Positions are from the hinge line: behind it, and above it.

- Covers the height knob of a robotic mower. The knob's middle is 65.5 mm behind, its radius 27 mm, its top 18 mm up.
- Hinge seats: 5.4 mm across, 33.8 mm either side of centre, with room for pins from 31 to 42 mm.
- The cap in front ends 8.5 mm ahead, but its 82 mm wide tongue reaches 12.5 mm behind. Its end wall has two slots, 4.2 mm wide and 43.6 mm either side, open below and up to 3 mm below the hinge line. The next panel starts at 176.5 mm; in its middle a finger recess, 100 mm wide with its floor 43 mm up, runs on to 196 mm.
- Flush with both: 94 mm wide on top and crown 6 mm up in front; 120 mm wide and 51 mm up at the rear.
- Rest: a 6 mm magnet at 118.5 mm, 23 mm up.
- Deck under the lid: 22 mm down at the hinge line, 21 mm at 10.5 mm and 10 mm at 52.5 mm; then 1 mm up at 108.5 mm, 7 mm at 150.5 mm, 12 mm at 166.5 mm and 24 mm at 174.5 mm. Raised panels on it, up to 3.5 mm high, reach under the lid's sides.
- Stops for the open lid: upright faces 43.6 mm either side, 14.9 mm behind, up to 12.7 mm below.
- Opens with one finger and stays open on a 35% slope. Sun, rain, knocks.
- 20,000 a year.

An open lid gets knocked, so I choose polycarbonate, 2.5 mm thick and tinted dark, and mould it in one piece with its hinge. The grade must be UV-stabilised, as plain polycarbonate yellows and turns brittle in the sun.

Two 5 mm pins point inward from 3.2 mm lugs, which run out in gussets along the sides. Two tails, 3 mm thick, reach forward under the cap to a tip 21 mm from the hinge. They swing down as the lid rises and meet the stops at 100°. Shut, the lid's centre of mass lies roughly 18° above the level of the hinge. Opened, it is therefore about 28° past upright, more than the 19° of a 35% slope.

At the rear edge the skin rises into a scoop about 50 mm wide, where one finger fits. A boss under the skin rests on the magnet's seat and holds a 6 × 3 mm magnet of its own, so no latch can break. The lower edge stays 4.2 mm above the deck, which leaves 0.7 mm over the highest parts of its raised panels.

The part in build123d (millimetres):

```python
"""Front lid. The nose points to -y; the origin is on the floor under the middle of the rear axle, so the hinge line lies at y = -300.5, z = 197."""

import functools
import math
from build123d import *

DRAFT = 0.7  # bosses, ribs and bores
WALL_DRAFT, LEAST_DRAFT = 1.5, 0.6
SIDES = (-1, 1)
DECK_TOP = 222
DECK_EDGE = [(54, -357, 168), (75, -290, 176), (87, -248, 187), (102, -192, 198), (111, -150, 204), (119, -116, 208), (118, -110, 211),
             (103, -59, 217), (96, -9, 218), (89, 38, 217), (83, 70, 209), (74, 93, 197)]
DECK_BED = [(42, *DECK_EDGE[0][1:]), *((x, y, z) for x, (_, y, z) in zip((58, 64, 70, 75), DECK_EDGE[1:])), (75, -134, 209), (75, -126, 221),
            (75, -66, DECK_TOP), (74, -9, DECK_TOP), (71, 38, 219), (67, 70, 211), (62, 87, 202)]
CONSOLE_FROM = 8
SPINE_WALL = 2.5
SPINE = [(-362, 48, 165, 37, 175, 177), (-306, 60, 181, 47, 200, 203), (-260, 66, 197, 54, 217, 222), (-195, 70, 213, 58, 233, 239), (-128, 72, 222, 60, 241, 248),
         (-65, 73, 228, 60, 245, 252), (-10, 73, 230, 60, 247, 254), (45, 71, 229, 58, 246, 252), (100, 67, 224, 54, 240, 245)]
CAP_END_Y, LABEL_HALF, LABEL_END_Y = -309, 41, -288
FRAME_Y = (-124, -9)
GAP, FRONT_LID_GAP = 0.8, 4.2
FRONT_HINGE = (-300.5, 197)
TRUNNION_D = 5
TRUNNION_L = 10
LID_TAIL_X, LID_TAIL_T, LID_TAIL_TIP = 43.6, 3, (-17.5, -12)  # the tails on which the open front lid stops; the tip's y and z from the hinge
SCOOP = [(31, -125), (22, -168), (25, 254.5)]  # half width at the rear and at the front, with their y; half width and height of its mouth
CATCHES = [(0, -182, 220), (0, 73, 226)]
CATCH_POCKET = 3.2


def peg(d, z0, z1, at=(0, 0), draft=DRAFT):
    """A drafted round boss or core pin, d across at z0 and narrowing toward z1."""
    base = Plane((*at[:2], z0), z_dir=(0, 0, math.copysign(1, z1 - z0)))
    h = abs(z1 - z0)
    return Solid.make_cone(d / 2, d / 2 - h * math.tan(math.radians(draft)), h, base) if draft else Solid.make_cylinder(d / 2, h, base)


def polygon(points):
    return Face(Wire.make_polygon(points))


def across(profile, x0=-250, x1=250):
    """A side view of (y, z) drawn across the mower."""
    return Solid.extrude(polygon([(x0, y, z) for y, z in profile]), (x1 - x0, 0, 0))


def mirrored(half):
    """The whole outline of a right half, anticlockwise from the nose."""
    return [*half, *((-p[0], *p[1:]) for p in reversed(half) if p[0])]


def grown(outline, by):
    """An anticlockwise outline moved outward."""
    points, out = [Vector(*p[:2]) for p in outline], []
    for a, b, c in zip(points[-1:] + points, points, points[1:] + points[:1]):
        m, n = ((q - p).normalized().cross(Vector(0, 0, 1)) for p, q in ((a, b), (b, c)))
        out.append(tuple(b + (m + n) * (by / (1 + m.dot(n))))[:2])
    return out


def level(outline, z):
    return [(p[0], p[1], z) for p in outline]


def facet(a, b, c, d):
    """The face between four corners: flat where they lie in a plane, else ruled."""
    if abs((b - a).cross(c - a).normalized().dot(d - a)) < 1e-7:
        return polygon([a, b, c, d])
    return Face.make_surface_from_curves(Edge.make_line(a, b), Edge.make_line(d, c))


def closed(faces):
    return Solid(Shell(faces)).fix()


def faceted(rings):
    """A solid through closed rings of corners. A ring that isn't level is closed across, from its right half to its left."""
    rings = [[Vector(p) for p in ring] for ring in rings]
    n = len(rings[0])
    faces = [facet(a[k - 1], a[k], b[k], b[k - 1]) for a, b in zip(rings, rings[1:]) for k in range(n)]
    for ring in (rings[0], rings[-1]):
        flat = max(p.Z for p in ring) - min(p.Z for p in ring) < 1e-7
        faces += [polygon(ring)] if flat else [facet(ring[k], ring[k + 1], ring[-k - 2], ring[-k - 1]) for k in range(n // 2 - 1)]
    return closed(faces)


def drafted(outline, z0, z1, draft=WALL_DRAFT, r=0):
    """A drafted prism: the outline at z0, narrowing toward z1, its corners rounded by r."""
    shrink = abs(z1 - z0) * math.tan(math.radians(draft))
    ends = [(outline, z0, r), (grown(outline, -shrink), z1, max(r - shrink, 0.3))]
    if not r:
        return faceted([level(o, z) for o, z, _ in ends])
    wires = [Wire.make_polygon(level(o, z)) for o, z, _ in ends]
    return Solid.make_loft([w.fillet_2d(e[2], w.vertices()) for w, e in zip(wires, ends)], ruled=True)


def rib(a, b, t, z0, z1, draft=DRAFT):
    """A drafted rib from a to b, t thick at z0."""
    a, b = Vector(*a[:2]), Vector(*b[:2])
    side = (b - a).normalized().cross(Vector(0, 0, t / 2))
    return drafted([tuple(p) for p in (a + side, b + side, b - side, a - side)], z0, z1, draft)


def polar(r, angle):
    return r * math.cos(math.radians(angle)), r * math.sin(math.radians(angle))


def swung(hinge_at, point, angle):
    """Where a point, given in y and z from a hinge across the mower, lies once it has turned."""
    along, up = polar(point[0], angle), polar(point[1], angle + 90)
    return hinge_at[0] + along[0] + up[0], hinge_at[1] + along[1] + up[1]


def joined(first, *rest):
    return first.fuse(*rest).solid()


def trunnion(y, z, x0, x1, d=TRUNNION_D):
    return Solid.make_cylinder(d / 2, abs(x1 - x0), Plane((min(x0, x1), y, z), x_dir=(0, 1, 0), z_dir=(1, 0, 0)))


def height_at(line, y):
    """Height at y of a side view of (y, z)."""
    a, b = next(((a, b) for a, b in zip(line, line[1:]) if y <= b[0]), line[-2:])
    return a[1] + (b[1] - a[1]) * (y - a[0]) / (b[0] - a[0])


BED = [(y, z) for _, y, z in DECK_BED]


def deck_z(y):
    """Height of the deck's top under the spine."""
    return height_at(BED[:CONSOLE_FROM + 1], y)


def under_deck(lift=0.0):
    """All that lies under the deck's top, raised by lift."""
    return across([(-400, 100), (140, 100), (140, DECK_TOP + lift), *((y, z + lift) for y, z in BED[CONSOLE_FROM - 1:0:-1]), (-400, deck_z(-400) + lift)])


@functools.cache
def spine_body(depth):
    """The spine from cap to rear lid, depth under the outside."""
    sections = []
    for k, (y, x_low, z_low, x_top, z_top, crown) in enumerate(SPINE):
        a, b = SPINE[max(k - 1, 0)], SPINE[min(k + 1, len(SPINE) - 1)]
        drop = depth * math.hypot(1, (b[5] - a[5]) / (b[0] - a[0]))
        side = [(x_low - depth + (z_low - 140) * 0.035, 140 - depth), (x_low - depth, z_low - 0.3 * drop), (x_top - 0.65 * depth, z_top - 0.93 * drop)]
        right, left = ([Vector(s * x, y, z) for x, z in side] for s in (1, -1))
        lines = [Edge.make_line(p, q) for p, q in zip(left[::-1] + right, (left[::-1] + right)[1:])]
        sections.append(Wire([*lines, Edge.make_three_point_arc(right[2], (0, y, crown - drop), left[2])]))
    return Solid.make_loft(sections)


def front_lid_body(depth):
    """The spine's skin with the raised finger scoop."""
    (rear_w, rear_y), (front_w, front_y), (top_w, top_z) = SCOOP
    slope = (top_z - 243.5) / (rear_y - front_y)
    rings = [[(w - depth, y, z - depth) for w, y, z in half] for half in (
        [(front_w + 3, front_y - 9, 232), (rear_w + 7, rear_y + 10, 240)], [(front_w - 1, front_y - 5, 243.5 - 5 * slope), (top_w, rear_y + 10, top_z + 10 * slope)])]
    return joined(spine_body(depth), faceted([mirrored(half) for half in rings]))


def catch_boss(at, body):
    """The boss on which a lid rests, with its magnet's pocket."""
    z = at[2]
    return (peg(9.4, z, 260, at, -DRAFT) & body).solid().cut(peg(6.3, z, z + CATCH_POCKET, at, LEAST_DRAFT), peg(5.4, z + CATCH_POCKET, z + 18, at)).solid()


LID_FRONT_Y = CAP_END_Y + 1.5 * GAP
LID_TAIL_TOP = [(LID_FRONT_Y, FRONT_HINGE[1] - 3.2), (FRONT_HINGE[0] + LID_TAIL_TIP[0] - 1, FRONT_HINGE[1] + LID_TAIL_TIP[1] + 2.6)]

y, z = FRONT_HINGE
notch = LABEL_HALF + GAP
plan = mirrored([(notch, LABEL_END_Y + 2.6), (notch, LID_FRONT_Y), (90, LID_FRONT_Y), (90, FRAME_Y[0] - GAP)])
with BuildPart() as lid:
    add(front_lid_body(0))
    add(front_lid_body(SPINE_WALL), mode=Mode.SUBTRACT)
    # hinge lugs that run out in gussets, and trunnions
    gusset = across([(y - 5, z - 4), (y + 14, z - 4), (y + 60, z + 30), (y - 5, z + 30)])
    add([((rib((s * (notch + 1), y - 4), (s * (notch + 1), y + 62), 3.2, z - 4, 230, -DRAFT) & gusset).solid() & spine_body(1)).solid() for s in SIDES])
    add(catch_boss(CATCHES[0], spine_body(1)))
    add(drafted(plan, 130, 275, 0), mode=Mode.INTERSECT)
    add(under_deck(FRONT_LID_GAP), mode=Mode.SUBTRACT)
    # the tails reach under the cap, and swing down against their stops on the deck
    tail = across([(LID_FRONT_Y, z + 20), *LID_TAIL_TOP, swung(FRONT_HINGE, LID_TAIL_TIP, 0), (y - 3, z - 13), (y + 12, z - 3), (y + 12, z + 20)])
    add([((rib((s * LID_TAIL_X, y - 25), (s * LID_TAIL_X, y + 14), LID_TAIL_T, z - 14, 230, -DRAFT) & tail).solid() & spine_body(1)).solid() for s in SIDES])
    add([trunnion(y, z, s * (notch + 1), s * (notch - TRUNNION_L)) for s in SIDES])

result = lid.part
```
